One piece goes on each end of a stator stack, 4,000 a year. It guides twelve coils round the ends of their teeth, insulates them there and, at the rear, carries a ring board.

Heights are from the stack's end face, with a tooth at 0 degrees.
- Teeth: 3 mm wide; tips begin at radius 13.2 and the yoke's inner side lies 19.7 mm out. A bearing passes through the 26.4 mm bore.
- Stack holes: 1.5 mm on a 41.2 circle at 90, 210 and 330 degrees.
- Coils: start 14.8 mm from the axis, 1.65 mm thick there and 2.9 at the yoke.
- Slot liners: 0.2 mm thick, standing 1.5 out of the stack. Slot wedges, pushed in after winding, stand 2.5 out; their 0.5 mm heads need the room between the liner at the tooth tips and the coils, from 14.3 to 14.8.
- Board: underside at 7.5, with 1.5 mm notches over the stack holes. The phase header's three solder joints, up to 1 mm high, hang below it in a straight row, 4 mm apart, the middle one at radius 19.9 and 60 degrees.
- Housing bore 43.5 mm; at the front, a flange stands at 8.6. A pin in the housing's wall reaches in to 21.7 mm from the axis, and the front piece slides past it with its 0 degree side toward the pin.

Winding up to 140 °C, needle-wound under tension, then impregnated.

PPS with 40% glass stays stiff at 140 °C and moulds thin walls. The shape has no undercuts, so an open-and-shut mould that parts at the stack face is enough; rim and horns have 0.6 to 1 degree of draft.

Each tooth gets a saddle 2.5 mm high with 1 mm edge radii, so the wire bends gently. At its inner end a horn 0.9 mm thick keeps turns out of the bore. It is 4.2 mm high because the coil reaches 2.5 + 1.65 = 4.15 there. A step on its outer side, 2 mm wide and just as high, reaches from 14.1 to 14.8 mm and keeps the turns out of the wedge heads' room.

The rim is 43 mm across and 7.5 high, which puts the board 2.1 mm above the thickest coil. Pegs below enter the stack. Those above are only 0.8 mm long, so the same piece clears the flange by 0.3 mm when used at the front.

Three notches 1 mm deep clear the solder joints whichever of the three ways it sits. The rim's radius of 21.5 mm passes the pin in the housing's wall by 0.2. The gate is on a 0.5 mm flat, 21 mm from the axis, so a stub up to 0.5 mm long touches neither the housing nor the pin.

CAD program (CadQuery, mm):

```python
"""End insulator."""

import cadquery as cq
from math import cos, radians, sin, tan

TEETH = 12
TOOTH_PITCH = 360 / TEETH
TOOTH_W = 3
SHOE_AT = 14.1
YOKE_AT = 19.7
PEG_PCD = 41.2
PEG_ANGLES = (90, 210, 330)
PEG_D = 1.4
PEG_L = 1.5
BOARD_PEG_L = 0.8  # short enough for those of the front insulator to clear the flange
SOLDER_ROOM = 1  # notches in the insulator's rim clear the phase header's joints, whichever way it sits on its pegs
LINER_T = 0.2
WEDGE_T = 0.5
INSULATOR_D, INSULATOR_H, SADDLE_H, SADDLE_R = 43, 7.5, 2.5, 1
GATE_FLAT = INSULATOR_D / 2 - 0.5  # a flat on the rim keeps the gate's vestige clear of the housing and its pin
HORN_T, HORN_W, HORN_H, HORN_DRAFT, HORN_STEP_W, DRAFT = 0.9, 5, 4.2, 0.6, 2, 1
COIL_FROM = SHOE_AT + LINER_T + WEDGE_T
PHASE_ROW = (3, 4)
POWER_ANGLE = 60
LINK_AT = 19.9
LINK_W = 4.2


def polar(pcd, angle):
    return (pcd / 2 * cos(radians(angle)), pcd / 2 * sin(radians(angle)))


def pattern(pcd, angles):
    return [polar(pcd, angle) for angle in angles]


PEGS = pattern(PEG_PCD, PEG_ANGLES)


def link_notch(row):
    """The room of the phase header, open outward along x."""
    count, pitch = row
    length = (count - 1) * pitch + LINK_W
    return (
        cq.Workplane("XY", origin=(LINK_AT, 0, INSULATOR_H))
        .slot2D(length, LINK_W, 90)
        .extrude(-SOLDER_ROOM)
        .moveTo(LINK_W / 2, 0)
        .rect(LINK_W, length)
        .extrude(-SOLDER_ROOM)
    )


def yoke_outline(flat_at):
    """Corners of the yoke's polygon, with a flat behind each tooth."""
    corner_angles = [(i + 0.5) * TOOTH_PITCH for i in range(TEETH)]
    return pattern(2 * flat_at / cos(radians(TOOTH_PITCH / 2)), corner_angles)


lean = INSULATOR_H * tan(radians(DRAFT))
solder_room = link_notch(PHASE_ROW)

# One tooth's saddle, with the horn that keeps the coil out of the bore; its step keeps the wedge's room free
saddle = (
    cq.Workplane("YZ", origin=(SHOE_AT - HORN_T / 2, 0, 0))
    .rect(TOOTH_W, SADDLE_H, centered=(True, False))
    .extrude(YOKE_AT - SHOE_AT + HORN_T)
    .edges("|X and >Z")
    .fillet(SADDLE_R)
)
horn = (
    cq.Workplane("XY")
    .polyline(
        [
            (SHOE_AT - HORN_T, -HORN_W / 2),
            (SHOE_AT, -HORN_W / 2),
            (SHOE_AT, -HORN_STEP_W / 2),
            (COIL_FROM, -HORN_STEP_W / 2),
            (COIL_FROM, HORN_STEP_W / 2),
            (SHOE_AT, HORN_STEP_W / 2),
            (SHOE_AT, HORN_W / 2),
            (SHOE_AT - HORN_T, HORN_W / 2),
        ]
    )
    .close()
    .extrude(HORN_H, taper=HORN_DRAFT)
)
tooth = saddle.union(horn)

bore = (
    cq.Workplane("XY")
    .polyline(yoke_outline(YOKE_AT))
    .close()
    .workplane(offset=INSULATOR_H)
    .polyline(yoke_outline(YOKE_AT + lean))
    .close()
    .loft(ruled=True)
)
gate_side = (
    cq.Workplane(cq.Plane(origin=(GATE_FLAT, 0, 0), xDir=(0, 1, 0), normal=(INSULATOR_H, 0, lean)))
    .rect(INSULATOR_D, INSULATOR_D)
    .extrude(INSULATOR_D)
)
insulator = (
    cq.Workplane("XY")
    .circle(INSULATOR_D / 2)
    .extrude(INSULATOR_H, taper=DRAFT)
    .cut(bore)
    .cut(gate_side)
)
for i in range(len(PEGS)):
    insulator = insulator.cut(solder_room.rotate((0, 0, 0), (0, 0, 1), POWER_ANGLE + i * 360 / len(PEGS)))
for i in range(TEETH):
    insulator = insulator.union(tooth.rotate((0, 0, 0), (0, 0, 1), i * TOOTH_PITCH))

# Pegs clock it on the stack, and the ring board on it
for z, direction, length in ((0, -1, PEG_L), (INSULATOR_H, 1, BOARD_PEG_L)):
    for x, y in PEGS:
        peg = cq.Solid.makeCone(
            PEG_D / 2, PEG_D / 2 - lean, length, cq.Vector(x, y, z), cq.Vector(0, 0, direction)
        )
        insulator = insulator.union(cq.Workplane(obj=peg))

result = insulator
```
